A robot's cable sleeve leaves the turret and runs along its side before it climbs the arm. Between its gland and its clamp it needs a rest, so that it doesn't sag over the deck's edge.

Datum: the midpoint between two M6 threads, 70 apart, on a raised pad of the turret. x runs along the threads, towards the gland; y points outwards.

- A bracket for the sleeve's clamp is held by the same two screws and stands on top of this part. Its foot covers x = ±58 and y = −18 to 37, and is 5 thick.
- The deck ends at y = 23. Between x = −74 and −46 a lifting horn runs on to y = 48, with its top 1 below the pad.
- An earth terminal, 10 across, sits on the same pad at x = 67, y = 0. Its lead, 4 across, runs outwards past x = 61, y = 44 and climbs into the sleeve.
- The sleeve is 38 across and runs along x, with its middle at y = 61 and its underside about 8 above the pad. A cable tie round it at x = 16 reaches down to about 6.
- The load is the sleeve's weight.
- Coolant and swarf; 300 a year.

Because the bracket already has two screws in the right place, the rest can be a flat plate clamped under it, with no fixings of its own. It is laser-cut from 5 mm mild steel, as thick as the bracket's foot, and painted.

The plate reaches y = 66, so its edge lies 5 beyond the sleeve's middle and the sleeve's weight can rest on it. Its top is 3 mm below the sleeve's normal run, and 1 mm below the cable tie: it catches the sag without rubbing all the time.

Towards the turret it ends with the bracket's foot, at y = −18, so the foot is supported all over. Along x it runs from −72 to 58, and the outer part stops at 38, which keeps it clear of the earth terminal and its lead. The outer corners are rounded by 3 to 5 mm. Two 6.6 mm holes take the shared screws.

The part in CadQuery (millimetres):

```python
"""Harness shelf.

The origin and x are the brief's, with the underside on the pad at z = 0; y points the other way, towards the turret.
"""

import cadquery as cq

BRACKET_THICK = 5
CLEARANCE = {3: 3.4, 4: 4.5, 5: 5.5, 6: 6.6, 8: 9, 10: 11, 12: 13.5, 16: 18}

HARNESS_SHELF = [(-72, -66, 5), (38, -66, 5), (38, -37, 3), (58, -37, 3), (58, 18, 3), (-72, 18, 5)]
TURRET_BRACKET_SPOTS = [(-35, 0), (35, 0)]


plate = cq.Workplane("XY").polyline([(x, y) for x, y, _ in HARNESS_SHELF]).close().extrude(BRACKET_THICK)

for x, y, radius in HARNESS_SHELF:
    corner = cq.selectors.NearestToPointSelector((x, y, BRACKET_THICK / 2))
    plate = plate.edges(corner).fillet(radius)

plate = (
    plate.faces(">Z")
    .workplane(origin=(0, 0, BRACKET_THICK))
    .pushPoints(TURRET_BRACKET_SPOTS)
    .hole(CLEARANCE[6])
)

result = plate
```
